- A fixed axle for one rail wheel in a gantry's truck. The wheel turns on two ball bearings; the axle must neither turn nor creep.
- Datum: the middle between the truck's two walls.
- The walls' inner faces are 134 mm and their outer faces 140 mm from the datum. Both have 25 mm reamed holes.
- The bearings have 25 mm bores and fill the 15 mm on each side of the datum. Loose spacers keep them there.
- A locking plate, 5 mm thick, is screwed to one wall's outer face. Its straight lower edge lies 8.5 mm above the axle's centre.
- The axle must draw out sideways for a wheel change.
- Load: 3 kN on the wheel.
- Yearly number: 240.

Because the axle has to slide out through walls and bearings, it has one diameter from end to end: 24.98 mm, ground to g6 for the 25 mm bores.

Each wall carries 1,500 N. Up to the bearing's middle the lever is 137 - 7.5 = 129.5 mm, which gives 194 N m. The section modulus is 1,530 mm³, so the stress is 127 MPa, safe in C45.

A slot 5.2 mm wide and 4 mm deep takes the edge of the locking plate. Its flat floor stops turning, and its flanks stop creeping. It starts at the wall's outer face, outside the span that bends.

The axle is 294 mm long: 12 mm stands out at the locked end to make room for the slot, and 2 mm at the other. Both ends are chamfered 1 mm, to enter the bearings easily.

The model, in CadQuery:

```python
"""Axle."""

import cadquery as cq

LEG_W = 280
B6205 = (25, 52, 15)
AXLE_D = 24.98
AXLE_END = 12
AXLE_SLOT = 4
SLOT_W = 5.2

r = B6205[0] / 2
slot = cq.Workplane("XY", origin=(LEG_W / 2, 0, r - AXLE_SLOT)).box(
    SLOT_W, 2 * r, AXLE_SLOT, centered=(False, True, False)
)
axle = (
    cq.Workplane("YZ", origin=(-LEG_W / 2 - 2, 0, 0))
    .circle(AXLE_D / 2)
    .extrude(LEG_W + 2 + AXLE_END)
    .edges("%CIRCLE")
    .chamfer(1)
    .cut(slot)
)

result = axle
```
